An ultraviolet lamp has its LEDs on one flat circuit board. This part cools the board and holds it upright. Datum: the centre of the seat for the board; x across, y up, z to the front.

1. The board is 110 mm square and gives off up to 120 W. It is pressed on by four M4 screws at x = ±42, y = ±28, which reach z = -7.8.
2. A bench plate, 12 mm thick, has its top at y = -60. M4 x 20 screws come up through it at x = ±30, z = -6. The bench is open below the space behind the board.
3. A 120 mm fan stands behind, its guard at z = -80.
4. Air may reach 45 °C. The seat should stay within 25 K of it.
5. One for each lamp, 40 lamps a year.

120 W into warm air needs surface. A block 120 mm square and 60 mm deep fits between bench and fan and leaves 20 mm in front of the guard. Its fins are skived from a solid 6063 bar: 35 fins, 1 mm thick and 46 mm deep, with 2.5 mm gaps. Skiving makes them this thin in one piece with the base, so no joint holds the heat back.

The gaps have 34 x 2 x 46 x 120 mm = 0.375 m² of wall. At a modest 20 W/m²K that means 16 K for 120 W. The rest of the 25 K is for spreading in the base, and a test must confirm it. The fins stand upright, so air also enters through the bench's opening.

The base is 14 mm thick. That holds the board's M4 threads, 10.6 mm deep with their drill points, without breaking into the gaps, and the two threads in the foot. The board's seat is faced after skiving.

The part in CadQuery (millimetres):

```python
"""Heat sink."""

import cadquery as cq

PITCH = {2.5: 0.45, 3: 0.5, 4: 0.7, 5: 0.8, 6: 1, 8: 1.25, 10: 1.5, 12: 1.75}
BENCH_T = 12
OPTIC_HALF = 60
SINK_T, SINK_BASE, FIN_GAP, FIN_PITCH, FIN_GAPS = 60, 14, 2.5, 3.5, 34
LED_BOARD_T = 1
THERMAL_PAD_T = 0.2
REFLECTOR_GAP = 2
REFLECTOR_L = 29
REFLECTOR_Z = THERMAL_PAD_T + LED_BOARD_T
REFLECTOR_FACE = REFLECTOR_Z + REFLECTOR_GAP + REFLECTOR_L
COLLAR_FLANGE = 5


def tapped(d, reach, face, points):
    """Blind tapped holes for a screw that reaches so far: the thread runs 2 pitches further, and the core hole 2 more."""
    pitch = PITCH[d]
    holes = face.pushPoints(points)
    thread = holes.circle(d / 2).extrude(-(reach + 2 * pitch))
    core = holes.circle(round(d - pitch, 1) / 2).extrude(-(reach + 4 * pitch), combine=False)
    return thread.union(core)


sink = cq.Workplane("XY").box(2 * OPTIC_HALF, 2 * OPTIC_HALF, SINK_T, centered=(True, True, False))
sink = sink.translate((0, 0, -SINK_T))

fin_gaps = (
    cq.Workplane("XY", origin=(0, 0, -SINK_T))
    .rarray(FIN_PITCH, 1, FIN_GAPS, 1)
    .rect(FIN_GAP, 2 * OPTIC_HALF)
    .extrude(SINK_T - SINK_BASE)
)
sink = sink.cut(fin_gaps)

# Bench screws, M4x20, up through the bench into the foot
front = cq.Workplane("XZ", origin=(0, -OPTIC_HALF, 0))
sink = sink.cut(tapped(4, 20 - BENCH_T, front, [(-30, -6), (30, -6)]))

# Board screws, M4x45, through a collar's flange, the reflector, the board and its thermal pad into the seat
top = cq.Workplane("XY")
reflector_points = [(x, y) for x in (-42, 42) for y in (-28, 28)]
sink = sink.cut(tapped(4, 45 - REFLECTOR_FACE - COLLAR_FLANGE, top, reflector_points))

result = sink
```
